A pair of these levers swings a glass-handling frame about its hinge. Take the hinge axis as datum, x toward the glass and z up along the frame.

The frame's main beam is a 100 x 100 x 10 mm square tube with outside corners of 15 mm radius, centred at x 140, z 90. The levers stand on it, 52 mm apart, with a rod's eye between them. The eye's 30 mm pin is at x 250, z 625. A 40 mm shaft passes through at x 205, z 210; it turns independently and must not touch.

With a full sheet and the frame lying flat, the rod pushes with 14 kN on the pair, at 56 degrees from x toward the beam. The load comes and goes with every sheet, so think of fatigue.

Two pairs a machine, 240 levers a year.

The lever has to reach 485 mm above the beam and pass a shaft on the way, so I make it a broad tapered plate: 20 mm S355, profile cut, with the pin hole bored to 30 mm.

The foot spans two faces of the beam, 80 mm along the top and 90 mm down the front; 65 and 70 mm of that lie on the tube's flats. The weld thus resists the moment as a corner and not as one line.

A sharp inner corner on the foot would stand 6 mm off the tube's rounded one, too wide a gap for a weld under repeated load. So that corner is filled out to a 12 mm radius, which leaves about 1 mm and lets the weld run round.

The shaft passes through a 46 mm hole with 3 mm clearance all round. The plate is about 154 mm wide there. One lever takes 7 kN, which bends this section with 1.9 kN m; with the hole taken off, that is about 25 MPa. The low stress is deliberate, for the welds and the repeated load.

Toward the pin the plate narrows to an eye of 45 mm radius, which leaves 30 mm of metal round the hole.

The model, in CadQuery:

```python
"""Tilt lever, drawn lying flat: the origin is on the hinge axis, x points toward the glass, y is the brief's z, and z is the thickness."""

import math
import cadquery as cq

FORK_T = 20
ROD_PIN_D = 30
BANK_BEAM, BANK_BEAM_AT = (100, 100), (140, 90)  # EN 10210
BEAM_IN, BEAM_OUT = BANK_BEAM_AT[0] - BANK_BEAM[0] / 2, BANK_BEAM_AT[0] + BANK_BEAM[0] / 2
BEAM_LOW, BEAM_HIGH = BANK_BEAM_AT[1] - BANK_BEAM[1] / 2, BANK_BEAM_AT[1] + BANK_BEAM[1] / 2
LEVER_PIN = (250, 625)
HEEL = (205, 210)
LINK_SHAFT_D = 40
FOOT_R = 12  # fills the foot's inner corner to about 1 mm from the beam's rounded one, for the weld
EYE_R = 45
TOE = (BEAM_IN + 20, BEAM_HIGH)
BACK = (275, 140)


def polar(centre, radius, degrees):
    return (centre[0] + radius * math.cos(math.radians(degrees)), centre[1] + radius * math.sin(math.radians(degrees)))


def heading(a, b):
    return math.degrees(math.atan2(b[1] - a[1], b[0] - a[0]))


def touch(corner, side):
    """Where the line from a corner touches the eye round the lever pin; side is 1 or -1, anticlockwise or clockwise from the corner's direction."""
    spread = math.degrees(math.acos(EYE_R / math.dist(LEVER_PIN, corner)))
    return polar(LEVER_PIN, EYE_R, heading(LEVER_PIN, corner) + side * spread)


result = (
    cq.Workplane("XY")
    .moveTo(*TOE)
    .lineTo(BEAM_OUT - FOOT_R, BEAM_HIGH)
    .tangentArcPoint((BEAM_OUT, BEAM_HIGH - FOOT_R), relative=False)
    .lineTo(BEAM_OUT, BEAM_LOW + 10)
    .lineTo(*BACK)
    .lineTo(*touch(BACK, 1))
    .tangentArcPoint(touch(TOE, -1), relative=False)
    .close()
    .moveTo(*HEEL)
    .circle((LINK_SHAFT_D + 6) / 2)
    .moveTo(*LEVER_PIN)
    .circle(ROD_PIN_D / 2)
    .extrude(FORK_T)
)
```
